We need the block that hangs a pillow block bearing under a gripper's rail, at four corners, so 800 a year.

Datum is the centre line of the rail's underside. The rail is 40 mm wide and has an M8 T-slot, 13 mm deep, on that line. The shaft's axis runs across the rail, 61.5 mm below its underside. The pillow block measures 36.5 mm from axis to foot. Its foot is 140 × 38 mm, long side along the rail, with M10 screws 105 mm apart, and its middle lies 27 mm outboard of the datum. Along the rail a neighbouring plate begins 75 mm from the block's middle.

Bag and air cylinder together load each bearing with up to 700 N, up or down. The bearing stays on when the block is shifted along the rail to line up the shaft.

61.5 less 36.5 leaves 25 mm of height, a stock size of flat bar. Aluminium keeps weight off the robot's wrist. It is sawn to 60 × 140 mm, then drilled and tapped.

The bearing hangs 27 mm outboard of the slot, so a downward load pries the block off the rail. I let it reach 14 mm inboard of the slot as a heel. The two M8 screws then see 700 × 41 / 14 = 2.1 kN together, which they hold easily. They stand 64 mm apart.

Their heads are sunk 15 mm, which leaves 10 mm under the head, so that an M8 × 22 screw ends 12 mm deep in the 13 mm slot. The 15 mm counterbores end just beside the bearing's foot. The block can therefore be loosened and shifted with the bearing in place. The M10 threads run through all 25 mm, because aluminium needs the length. The holes are symmetrical along the rail, so one piece fits all four corners.

The model, in OpenSCAD:

```openscad
// Bearing riser. x runs outboard from the gripper's middle, and the rail's centre line is at x = 132; y runs along the rail from the riser's middle.
// z points up: the bearing's foot is at z = 0, and the rail's underside at z = 25.

$fn = 96;
eps = 0.01;

CLEAR_8 = 9;
TAP_10 = 10;

RAIL_X = 132;
BLOCK_X = 159;
BLOCK_PITCH = 105;
RISER_X = [118, 178];
RISER_L = 140;
RISER_T = 25;
RISER_PITCH = 64;
COUNTERBORE_D = 15;
COUNTERBORE_DEPTH = RISER_T - 10;

module rail_hole() {
    translate([0, 0, -eps])
        cylinder(d = CLEAR_8, h = RISER_T + 2 * eps);
    translate([0, 0, -eps])
        cylinder(d = COUNTERBORE_D, h = COUNTERBORE_DEPTH + eps);
}

module block_hole() {
    translate([0, 0, -eps])
        cylinder(d = TAP_10, h = RISER_T + 2 * eps);
}

difference() {
    translate([RISER_X[0], -RISER_L / 2, 0])
        cube([RISER_X[1] - RISER_X[0], RISER_L, RISER_T]);

    for (s = [-1, 1]) {
        translate([RAIL_X, s * RISER_PITCH / 2, 0])
            rail_hole();
        translate([BLOCK_X, s * BLOCK_PITCH / 2, 0])
            block_hole();
    }
}
```
